Design the arm that stops a cart's wheel reducer from turning with its axle. It bolts to the reducer's flat face, which has eight M12 threads on a 142 mm circle, the first 22.5 degrees from the horizontal. On the same circle two 12 mm dowels stand 15 mm out, level with the axle on either side; their distance may be 0.16 mm out. A hollow shaft of 70 mm turns in the middle and stands 3 mm proud. A rubber-metal bush, 50 mm in diameter, is pressed into the arm 230 mm straight above the axle. The axle's nut, 98 mm across, begins 18.5 mm from the reducer's face. Peak torque is 1,550 N m either way. Annual need: 120.

The bush sees 1,550/0.23 = 6.7 kN. A flat plate of 15 mm S355 takes that easily: above the bolted ring, 0.94 kN m on 50 cm³ is 19 MPa. The plate is as thick as the dowels stand out, and stays 3.5 mm short of the axle nut.

The outline is laser-cut: a disc of 91 mm radius and an eye of 35 mm, joined by tangents. A 106 mm bore clears the turning shaft.

Torque and pull together ask 2.73 + 0.84 = 3.6 kN of the worst screw, and about 40 kN of clamping at a friction of 0.12 holds 4.8. So the bolted ring is blasted and stays unpainted. If it slips, the worst dowel takes 10.9 kN from torque and 6.7 from the pull, 113 MPa of shear.

One dowel hole is reamed to 12.03. The other is a radial slot 14 mm long, which absorbs the error in distance and still takes torque.

CAD program (FreeCAD, mm):

```python
"""Torque arm. On the reducer's face next to the bearing, so that its pull doesn't bend the axle's thin end; bolted on bare, blasted faces.
One dowel locates it in a round hole; the other clocks it in a radial slot, which takes up the scatter of their distance."""

import math
import FreeCAD as App
import Part
from FreeCAD import Vector

SIDES = (1, -1)
REDUCER_PCD = 142
ARM_T, ARM_EYE, ARM_BUSH, ARM_BORE = 15, Vector(0, 230, 0), (50, 20, 50), 106
ARM_SCREWS = 8
ARM_DOWEL = (12, 30)
ARM_DOWEL_FIT, ARM_SLOT_L = ARM_DOWEL[0] + 0.03, 14  # the arm slides over both m6 dowels, in a hole and a radial slot
LUG_D = 70
CLEARANCE = {4: 4.5, 5: 5.5, 6: 6.6, 8: 9, 10: 11, 12: 13.5, 16: 17.5, 20: 22}  # ISO 273


def circle_of(diameter, count, start=0):
    angles = [math.radians(start + 360 * k / count) for k in range(count)]
    return [Vector(diameter / 2 * math.cos(a), diameter / 2 * math.sin(a), 0) for a in angles]


ARM_HOLES, ARM_DOWELS = circle_of(REDUCER_PCD, ARM_SCREWS, 180 / ARM_SCREWS), circle_of(REDUCER_PCD, 2)


def torque_arm_blank():
    arm = lever(REDUCER_PCD / 2 + 20, ARM_EYE, LUG_D / 2).extrude(Vector(0, 0, ARM_T))
    holes = [Part.makeCylinder(ARM_BORE / 2, ARM_T)]
    holes += [Part.makeCylinder(CLEARANCE[12] / 2, ARM_T, p) for p in ARM_HOLES]
    holes.append(Part.makeCylinder(ARM_BUSH[0] / 2, ARM_T, ARM_EYE))
    return arm.cut(holes)


def lever(radius, eye, eye_radius):
    """A circle about the origin and one about eye, joined by their tangents."""
    way, spread = math.atan2(eye.y, eye.x), math.acos((radius - eye_radius) / eye.Length)
    normals = [Vector(math.cos(way + s * spread), math.sin(way + s * spread), 0) for s in SIDES]
    along = Vector(eye).normalize()
    near = [n * radius for n in normals]
    far = [eye + n * eye_radius for n in normals]
    return Part.Face(Part.Wire([
        Part.Arc(near[0], along * -radius, near[1]).toShape(),
        Part.LineSegment(near[1], far[1]).toShape(),
        Part.Arc(far[1], eye + along * eye_radius, far[0]).toShape(),
        Part.LineSegment(far[0], near[0]).toShape(),
    ]))


def slot(center, length, width):
    """A slot along X, of the given overall length."""
    r, x = width / 2, (length - width) / 2
    return Part.Face(Part.Wire([
        Part.LineSegment(center + Vector(-x, -r, 0), center + Vector(x, -r, 0)).toShape(),
        Part.Arc(center + Vector(x, -r, 0), center + Vector(x + r, 0, 0), center + Vector(x, r, 0)).toShape(),
        Part.LineSegment(center + Vector(x, r, 0), center + Vector(-x, r, 0)).toShape(),
        Part.Arc(center + Vector(-x, r, 0), center + Vector(-x - r, 0, 0), center + Vector(-x, -r, 0)).toShape(),
    ]))


arm = torque_arm_blank()
arm = arm.cut([
    Part.makeCylinder(ARM_DOWEL_FIT / 2, ARM_T, ARM_DOWELS[0]),
    slot(ARM_DOWELS[1], ARM_SLOT_L, ARM_DOWEL_FIT).extrude(Vector(0, 0, ARM_T)),
])

result = arm
Part.show(result)
```
